- An upright inside a drone's hub, between two arm stubs. It props the hatch rim on the floor.
- Datum: top of the floor plate, at radius 104.5 mm from the hub's axis.
- Floor plate: 0.8 mm thick, with two slots 6.2 × 1.0 mm, 8 mm either side of the bracket's centreline.
- Rim: a turned-down lip whose outer face is at radius 107.6 mm, from 74.6 mm above the datum upward. The rim's underside is at 82 mm.
- Load: a sixth of the lid seal's force, about 65 N with its foam squeezed by 40%, so 11 N downward.
- Floor and rim are 5052 aluminium, and the joint is permanent.
- Mass matters: this is an aircraft.
- 1,800 a year.

Eleven newtons is little, so stiffness against buckling and low mass decide the shape. I cut it by laser from 0.8 mm 5052-H32 sheet, which welds to both neighbours.

Two 6 mm tabs place the foot. They are 0.6 mm long and stay within the 0.8 mm floor plate. The top reaches 80.6 mm and laps 6 mm behind the lip. It ends 1.4 mm short of the rim's underside, so errors in height don't matter; the bracket leans 2.4° to touch the lip.

Three windows, 19 × 22.2 mm, leave uprights and rungs 3.5 mm wide. As a pinned strut, the two uprights buckle at π² × 70,000 × 0.30 / 80² = 32 N, nearly three times the load, and the welded ends raise that. The head widens from 26 to 34 mm.

The model, in build123d:

```python
"""Ladder bracket."""

import functools
from build123d import *

HUB_WALL = 0.6  # two pressings, butt-welded by laser in the plane of the arms and dressed flush
BELLY_Z = -44
FRAME_T = 0.8
WELD_GAP = 0.1
FLOOR_Z = BELLY_Z + HUB_WALL + FRAME_T
HEAD_Z = 38
LADDER_W = 26
LADDER_HEAD = 34
LADDER_BAR = 3.5
LADDER_TABS = (-8, 8)
LADDER_TAB_L = 6


@functools.cache
def make_ladder():
    """An upright between two stubs that props the rim on the floor plate; y is the height over that plate's top."""
    half, head, bays, top = LADDER_W / 2, LADDER_HEAD / 2, 3, HEAD_Z - FLOOR_Z
    bay = (top - LADDER_BAR) / bays
    right = [(half, 0), (half, top - 12), (head, top - LADDER_BAR), (head, top)]
    with BuildPart() as ladder:
        with BuildSketch() as face:
            Polygon(*right, *[(-x, y) for x, y in reversed(right)], align=None)
            fillet(face.vertices().group_by(Axis.Y)[1], 6)
            with Locations([(x, 0) for x in LADDER_TABS]):
                Rectangle(LADDER_TAB_L, FRAME_T - 2 * WELD_GAP, align=(Align.CENTER, Align.MAX))
            with Locations((0, top / 2)), GridLocations(0, bay, 1, bays):
                RectangleRounded(LADDER_W - 2 * LADDER_BAR, bay - LADDER_BAR, 2, mode=Mode.SUBTRACT)
        extrude(amount=FRAME_T)
    return ladder.part


result = make_ladder()
```
